This piece turns the slow end of a gear train into the sway of a toy's head. Datum: the rear face of its toothed part, on its axis; distances run forward.
- Driven by a 10-tooth pinion of module 0.8, profile shift +0.3, 20 degrees, 17.6 mm away, which spans −3.2 to 4.3 mm.
- A fixed 2 mm steel pin comes in from the rear and ends at 6.5 mm. The case's boss round it, 4.6 mm across, ends at −0.2 mm.
- The case in front has an 11.65 mm bore from 6 to 10.2 mm. The piece goes in from behind.
- A lever, 11.5 to 14.5 mm out, pivots 25 mm below the axis. Its slot is 5.2 mm wide and points at the pivot.
- The lever must sway at least 6 degrees each way, but less than 7.7, where the head meets its stops.
- It turns at 61 rpm, and the lever pushes back with up to 6 N.
- 100,000 a year.

A throw of 3 mm gives asin(3/25) = 6.9 degrees, between the two limits. The drive pin is 5 mm across, so its outer edge lies 5.5 mm from the axis, inside the 5.7 mm radius of the journal. That lets wheel, journal and pin be one moulding that slides through the case's bore from behind.

The centre distance asks for 34 teeth, shifted in by 0.3 modules to suit the pinion. Acetal serves for the teeth and for all the sliding faces.

The journal carries the front end close to the lever, and a blind 2.12 mm bore runs on the steel pin at the rear. A shoulder of 13.5 mm stops 0.2 mm behind the case. The 6 N acts 2.5 mm in front of the journal's face, which bends the drive pin with about 1.2 MPa.

Two ring-shaped hollows from the rear, one in the wheel and one round the hub, thin the walls there. The drive pin is still solid, 5 mm across on a 2.4 mm floor, so it can sink out of round or hold voids. Before the mould is cut, it needs a core from the front, 2 mm across and 4 mm deep, which leaves 1.5 mm of wall round it.

CAD program (build123d, mm):

```python
"""Crank. The last wheel, its journal and the crank's pin in one. Its hub turns on a gear pin, and its journal in the case.
z points forward, and z = 0 lies 3 mm behind the datum, the rear face of the toothed part."""

import math
from build123d import *

def polar(start, length, angle):
    return start[0] + length * math.cos(math.radians(angle)), start[1] + length * math.sin(math.radians(angle))


THIN = 2.4
DRAFT, RIB_DRAFT = 1, 0.6
THROW = 3
PINION, WHEEL, PINION_SHIFT, BACKLASH = 10, 34, 0.3, 0.1
COARSE = 0.8
CRANK_LEVELS, CRANK_D, CRANK_PIN_D = (3, 6.8, 8.8, 13.5, 18), 11.5, 5  # both faces of its wheel, journal, pin, tip
GEAR_PIN = (2, 26)
GEAR_PIN_AT = -16.5


def lean(height, draft=DRAFT):
    return abs(height) * math.tan(math.radians(draft))


def post(d, tip, root, draft=RIB_DRAFT, mode=Mode.ADD):
    """A round boss, d across at its tip and wider toward its root."""
    way = Plane((0, 0, tip), (1, 0, 0), (0, 0, root - tip))
    add(Solid.make_cone(d / 2, d / 2 + lean(root - tip, draft), abs(root - tip), way) if draft else Solid.make_cylinder(d / 2, abs(root - tip), way), mode=mode)


def pilot(d, floor, mouth, mode=Mode.SUBTRACT, draft=RIB_DRAFT):
    """A cored hole with a lead-in, d across at its mouth."""
    lead = math.copysign(0.35, floor - mouth)
    profile = Wire.make_polygon([(0, 0, floor), (d / 2 - lean(floor - mouth - lead, draft), 0, floor), (d / 2, 0, mouth + lead), (d / 2 + 0.35, 0, mouth), (0, 0, mouth)])
    add(Solid.revolve(Face(profile), 360, Axis.Z), mode=mode)


def bore(d, floor, mouth):
    """A seat with a lead-in and no draft, for a pin or shaft."""
    pilot(d, floor, mouth, draft=0)


def prism(outline, low, high, draft=0):
    return extrude(Pos(0, 0, low) * outline, high - low, dir=(0, 0, 1), taper=draft, mode=Mode.PRIVATE)


def gear(module, teeth):
    """Involute teeth of 20 degrees, one of them on +x. Pinions are shifted out, wheels in."""
    shift, pressure = PINION_SHIFT if teeth == PINION else -PINION_SHIFT, math.radians(20)
    pitch = module * teeth / 2
    base, root, tip = pitch * math.cos(pressure), pitch + module * (shift - 1.25), pitch + module * (shift + (0.9 if teeth == PINION else 1))
    involute = lambda a: math.tan(a) - a
    half = lambda r: math.degrees((module * (math.pi / 2 + 2 * shift * math.tan(pressure)) - BACKLASH / 2) / (2 * pitch) + involute(pressure) - involute(math.acos(min(base / r, 1))))
    low = max(base, root)
    flank = [low, (low + tip) / 2, tip]
    edges = []
    for k in range(teeth):
        at = lambda r, side, k=k: polar((0, 0), r, k * 360 / teeth + side * half(r))
        rising, falling = [at(r, -1) for r in flank], [at(r, 1) for r in flank[::-1]]
        gap = [falling[-1], *([at(root, 1), at(root, -1, k + 1)] if root < base else []), at(low, -1, k + 1)]
        edges += [Edge.make_three_point_arc(*rising), Edge.make_line(rising[-1], falling[0]), Edge.make_three_point_arc(*falling), *map(Edge.make_line, gap, gap[1:])]
    return Face(Wire(edges))


rear, front, shoulder, face, tip = CRANK_LEVELS
with BuildPart() as crank:
    add(prism(gear(COARSE, WHEEL), rear, front))
    post(CRANK_D + 2, shoulder, front, 0)
    post(CRANK_D - 0.1, face, shoulder, 0.5)
    with Locations((THROW, 0)):
        post(CRANK_PIN_D, tip, face, 0)
    chamfer(crank.edges().sort_by(Axis.Z)[-1], 0.4)
    with BuildSketch(Plane.XY.offset(rear)):
        Circle(10.2)
        Circle(7.2, mode=Mode.SUBTRACT)
    extrude(amount=1.3, mode=Mode.SUBTRACT)
    with BuildSketch(Plane.XY.offset(rear)):
        Circle(4)
        Circle(2.3, mode=Mode.SUBTRACT)
    extrude(amount=face - rear - THIN, taper=RIB_DRAFT, mode=Mode.SUBTRACT)
    bore(GEAR_PIN[0] + 0.12, GEAR_PIN_AT + GEAR_PIN[1] + 0.4, rear)

result = crank.part
```
